Two hundred a year of these, five to a machine: three under the tooling table and two under the cabinet floor. One part should serve both places.

It bridges two parallel slotted rails whose facing sides are 820 mm apart. The rails' slots have an 8.2 mm mouth and 4.5 mm lips, and run level, centred 20 mm below the plate that the beam supports. Opposite each beam the rail has a 7 mm hole for a hex key.

From the beam's middle, the table is bolted down with M6 at ±380 mm and the floor with M5 at -200 and +30 mm. Sheet-metal walls also hang from the underside, at places that may change.

The worst beam carries 1,000 N, spread along its length. It goes in by sliding along the rails' slots.

Bolts come from above and below, at places that differ between table and floor. A profile with a slot in every face takes nuts at all of them, so the beam needs no cross holes and one part does both jobs.

I use 40 x 40 mm 6063-T6. Its core then lies 20 mm under the plate, exactly on the rails' slots. It is sawn square to 820 mm, and the core is tapped M8, 18 mm deep, at both ends. Button screws go in first. Their heads slide along the rail slots with the beam, and a key through the rail tightens them.

Spread along the beam, 1,000 N gives 1,000 x 820 / 8 = 102,500 N mm, or about 18 MPa. The sag is about 0.9 mm before the table plate adds its own stiffness.

The model, in CadQuery:

```python
"""Cross beam."""

import cadquery as cq

DEPTH = 900
RAIL, PROFILE_WALL = 40, 2.5
SLOT, LIP, SLOT_WIDE, SLOT_SIDE, SLOT_DEEP, SLOT_FLOOR = 8.2, 4.5, 20, 7, 12.2, 9.6
CORE = 6.8
CORNER_VOID = 5.5
BEAM_HALF = DEPTH / 2 - RAIL


def t_slots(body, length, *places):
    """Cuts the 8 mm slot at each (x, y, angle); at angle 0 it opens toward +y."""
    half = [(SLOT / 2, 1), (SLOT / 2, -LIP), (SLOT_WIDE / 2, -LIP), (SLOT_WIDE / 2, -SLOT_SIDE), (SLOT_FLOOR / 2, -SLOT_DEEP)]
    points = half + [(-x, y) for x, y in reversed(half)]
    slot = cq.Workplane("YZ").polyline(points).close().extrude(length / 2, both=True)
    for x, y, a in places:
        body = body.cut(slot.rotate((0, 0, 0), (1, 0, 0), a).translate((0, x, y)))
    return body


def profile(length):
    """A slotted profile along x, with its cores tapped M8 at both ends."""
    side, void = RAIL / 2, PROFILE_WALL + CORNER_VOID / 2
    spacing = 2 * (side - void)

    body = cq.Workplane("YZ").rect(RAIL, RAIL).extrude(length / 2, both=True).edges("|X").fillet(2)
    body = t_slots(body, length, (0, side, 0), (0, -side, 180), (side, 0, -90), (-side, 0, 90))

    core = cq.Workplane("YZ").circle(CORE / 2).extrude(length / 2, both=True)
    voids = (
        cq.Workplane("YZ")
        .rarray(spacing, spacing, 2, 2)
        .rect(CORNER_VOID, CORNER_VOID)
        .extrude(length / 2, both=True)
    )
    body = body.cut(core).cut(voids)

    for end in (">X", "<X"):
        body = body.faces(end).workplane(origin=(0, 0, 0)).hole(8, 18)
    return body


length = 2 * BEAM_HALF

result = profile(length)
```
